The front of our plug-in fan needs a radio screen that passes air, earths to all four bay walls and latches the module. Distances run forward from the base of the front moulding, and out from the axis.

A 40 square spacer clamps it from behind, open 31.2 wide. The front moulding, 38.6 square, clamps it from ahead but leaves 0.3 of room beyond 16.5 on the left and right. Screws and a rod pass on a 32 square. The bay's mouth is 44.4 wide and 42 high; each side wall has a window 6 wide with its front edge about 6.9 ahead.

Two finger levers must work the latches. Each has a pocket 9 high, open to the rear at 10.5 and closed at 17, with its outer wall at 20.5; that wall moves 2.6 inward. The latches also have to push the levers back out. Air holes: 6 mm at most.

Earthing, latching and returning the levers all need a spring, so one sheet does everything: 301 spring steel, 0.15 thick, from a progressive die.

Honeycomb cells are 4.5 across flats and 5.2 across corners, with 0.5 webs. Ten fingers, 8.5 long up to their crests, flare 15° at top and bottom and 18° at the sides. They stand 1.2 and 0.4 proud of the mouth; the first bend to about 620 MPa, two thirds of yield.

Each latch leaf is 14 wide. Slits beside it run into the floor as far as 16.5, which adds 3.5 mm of bending length and lowers the stress. Beyond its knee the leaf steps in to a tongue 8.6 wide for the lever's pocket.

The barb is a hood of two folded flaps, because strip this hard can't be drawn. Its cut face looks forward and catches 0.7 behind the window's edge. Bends have an inside radius of 0.6, four times the thickness, and finger ends are rounded.

The part in FreeCAD (millimetres):

```python
"""Shield collar. Honeycomb, ten earthing fingers and two latch leaves, in one stamping."""

from math import cos, hypot, radians, sin, tan
import FreeCAD as App
import Part
from FreeCAD import Vector

FAN = 40
HOLE_PITCH = 32
HOLE_D = 3.5
SHEET, BEND_R, FLARE, SIDE_FLARE, TIP_ANGLE = 0.15, 0.6, 15, 18, 25
FINGER_L, TIP_L, FINGER_R, FINGER_EDGE, LEAF_W, SLIT = 8.5, 2, 1.5, 19, 14, 1
JOGGLE_ANGLE, TONGUE_Y, TONGUE_W, TONGUE_SLOT = 72, 20.5, 8.6, (1.2, 5)
BARB_ROOT, BARB_L, BARB_RIDGE, BARB_R, BARB_GAP = (3.2, 0.5), 4.2, 3.9, 0.3, 0.3  # hard strip can't be drawn, so the hood is folded from two flaps
BARB_SKEW, BARB_FOLD = 32, 32
CELL_PITCH, CELL_WEB, GRILLE = 5, 0.5, (31.2, 37)
LEG_Y = 16.5
WINDOW_X = (13.5, 17)
HOOK_PLAY = 0.2
CELLS = [(CELL_PITCH * (i + (j + 1) % 2 / 2), CELL_PITCH * sin(radians(60)) * j) for j in range(-4, 5) for i in range(-4, 4)]
CELLS = [(y, z) for y, z in CELLS if hypot(y, z) < 19 and abs(y) < 16]
ORIGIN, X, Y, Z = Vector(0, 0, 0), Vector(1, 0, 0), Vector(0, 1, 0), Vector(0, 0, 1)


def toward(point, length, angle):
    return point[0] + length * cos(radians(angle)), point[1] + length * sin(radians(angle))


def both_sides(points):
    return [*points, *[(x, -y) for x, y in reversed(points)]]


ROOT = (-SHEET / 2, (FAN - SHEET) / 2)
KNEE = toward(ROOT, FINGER_L, FLARE)
JOGGLE = toward(KNEE, (KNEE[1] - TONGUE_Y + SHEET / 2) / sin(radians(JOGGLE_ANGLE)), -JOGGLE_ANGLE)
FINGER_LINE, SIDE_LINE = [[(ROOT[0], FINGER_EDGE), ROOT, toward(ROOT, FINGER_L, flare), toward(toward(ROOT, FINGER_L, flare), TIP_L, flare - TIP_ANGLE)] for flare in (FLARE, SIDE_FLARE)]
LEAF_LINE = [(ROOT[0], FINGER_EDGE), ROOT, KNEE, JOGGLE, (WINDOW_X[1] - 2 * HOOK_PLAY, JOGGLE[1])]
TONGUE_X = JOGGLE[0] + 0.55
BARB_FLAP = [(0, 0), (BARB_L, 0), toward((0, 0), BARB_RIDGE, BARB_SKEW)]
BARB_END = toward(BARB_ROOT, BARB_L + BARB_GAP, BARB_SKEW)
BARB_WINDOW = both_sides([toward(BARB_ROOT, -BARB_GAP, BARB_SKEW), BARB_END, toward(BARB_END, 1.1, BARB_SKEW - 90)])


def polygon(points):
    return Part.Face(Part.makePolygon([*points, points[0]]))


def slot(start, end, width, depth):
    """A slot between the centres of its two round ends, extruded by the vector depth."""
    along = (end - start).normalize() * (width / 2)
    across = along.cross(depth).normalize() * (width / 2)
    outline = [
        Part.LineSegment(start + across, end + across),
        Part.Arc(end + across, end + along, end - across),
        Part.LineSegment(end - across, start - across),
        Part.Arc(start - across, start - along, start + across),
    ]
    return Part.Face(Part.Wire([piece.toShape() for piece in outline])).extrude(depth)


def strip(line, z0, z1):
    """A bent strip of the collar's sheet, round its middle line."""
    points = [Vector(x, y, 0) for x, y in line]
    radius = BEND_R + SHEET / 2
    path = []
    start = points[0]
    for before, corner, after in zip(points, points[1:], points[2:]):
        back = (before - corner).normalize()
        ahead = (after - corner).normalize()
        half_angle = back.getAngle(ahead) / 2
        inward = (back + ahead).normalize()
        bend_start = corner + back * (radius / tan(half_angle))
        bend_end = corner + ahead * (radius / tan(half_angle))
        bend_middle = corner + inward * (radius / sin(half_angle) - radius)
        path.append(Part.LineSegment(start, bend_start).toShape())
        path.append(Part.Arc(bend_start, bend_middle, bend_end).toShape())
        start = bend_end
    path.append(Part.LineSegment(start, points[-1]).toShape())
    x, y = line[0]
    section = polygon([
        Vector(x - SHEET / 2, y, z0),
        Vector(x + SHEET / 2, y, z0),
        Vector(x + SHEET / 2, y, z1),
        Vector(x - SHEET / 2, y, z1),
    ])
    return Part.Wire(path).makePipeShell([section.OuterWire], True, False)


def finger(line, z0, z1):
    body = strip(line, z0, z1)
    tip = max(body.Faces, key=lambda face: face.CenterOfMass.x)
    return body.makeFillet(FINGER_R, [e for e in tip.Edges if e.Length < 2 * SHEET])


def flap(side):
    """Half of the barb's hood, on a leaf that lies in the xy plane."""
    fold = Vector(0, 0, BEND_R + SHEET / 2)
    bend = polygon([
        Vector(0, 0, -SHEET / 2),
        Vector(BARB_L, 0, -SHEET / 2),
        Vector(BARB_L, 0, SHEET / 2),
        Vector(0, 0, SHEET / 2),
    ]).revolve(fold, X, BARB_FOLD)
    body = polygon([Vector(x, y, -SHEET / 2) for x, y in BARB_FLAP]).extrude(Vector(0, 0, SHEET))
    ridge_end = max(body.Edges, key=lambda e: e.CenterOfMass.y)
    body = body.makeFillet(BARB_R, [ridge_end]).rotated(fold, X, BARB_FOLD).fuse(bend)
    if side < 0:
        body = body.mirror(ORIGIN, Y)
    return body.rotated(ORIGIN, Z, -side * BARB_SKEW).translated(Vector(BARB_ROOT[0], -side * BARB_ROOT[1], 0))


def on_leaf(body):
    """Takes a body from the xy plane to the flared face of the leaf."""
    return body.rotated(ORIGIN, X, -90).rotated(ORIGIN, Z, FLARE).translated(Vector(ROOT[0], ROOT[1], 0))


def leaf():
    shoulder_z = (TONGUE_W + LEAF_W) / 2
    tongue_cuts = [Part.makeBox(10, FAN, LEAF_W, Vector(TONGUE_X, 0, z - LEAF_W / 2)) for z in (shoulder_z, -shoulder_z)]
    slot_x = WINDOW_X[1] - 1.5
    slot_z = (TONGUE_SLOT[1] - TONGUE_SLOT[0]) / 2
    tongue_cuts.append(slot(Vector(slot_x, 0, -slot_z), Vector(slot_x, 0, slot_z), TONGUE_SLOT[0], Vector(0, FAN, 0)))
    barb_window = polygon([Vector(x, y, -SHEET) for x, y in BARB_WINDOW]).extrude(Vector(0, 0, 2 * SHEET))
    body = strip(LEAF_LINE, -LEAF_W / 2, LEAF_W / 2)
    for tool in (*tongue_cuts, on_leaf(barb_window)):
        body = body.cut(tool)
    for side in (1, -1):
        body = body.fuse(on_leaf(flap(side)))
    return body.removeSplitter()


edge = (LEAF_W / 2 + SLIT, FINGER_EDGE)
cell_r = (CELL_PITCH - CELL_WEB) / 2 / cos(radians(30))
through = Vector(-SHEET, 0, 0)
cells = []
for cell in CELLS:
    corners = [toward(cell, cell_r, angle) for angle in range(30, 390, 60)]
    cells.append(polygon([Vector(0, y, z) for y, z in corners]).extrude(through))
grille = Part.makeBox(SHEET, GRILLE[0], GRILLE[1], Vector(-SHEET, -GRILLE[0] / 2, -GRILLE[1] / 2))
cells = Part.Compound(cells).common(grille)

slits_and_holes = []
slit_y = FAN / 2 - LEG_Y - SLIT / 2
for side_y in (-1, 1):
    for side_z in (-1, 1):
        # the slits beside the latch leaves run on into the floor
        y, z = side_y * FAN / 2, side_z * (LEAF_W + SLIT) / 2
        slits_and_holes.append(slot(Vector(0, y - slit_y, z), Vector(0, y + slit_y, z), SLIT, through))
        hole = Vector(-SHEET, side_y * HOLE_PITCH / 2, side_z * HOLE_PITCH / 2)
        slits_and_holes.append(Part.makeCylinder(HOLE_D / 2, SHEET, hole, X))

floor_w = FAN - 2 * (BEND_R + SHEET)
part = Part.makeBox(SHEET, floor_w, floor_w, Vector(-SHEET, -floor_w / 2, -floor_w / 2))
part = part.makeChamfer(FAN / 2 - BEND_R - SHEET - FINGER_EDGE, [e for e in part.Edges if e.Length < 2 * SHEET])
part = part.cut(cells).cut(Part.Compound(slits_and_holes))

bodies = []
for turn in (0, 90, 180, 270):
    line = FINGER_LINE if turn % 180 else SIDE_LINE
    middle = finger(line, -LEAF_W / 2, LEAF_W / 2) if turn % 180 else leaf()
    for body in (finger(line, *edge), finger(line, -edge[1], -edge[0]), middle):
        bodies.append(body.rotated(ORIGIN, X, turn))

result = part.multiFuse(bodies).removeSplitter()
Part.show(result)
```
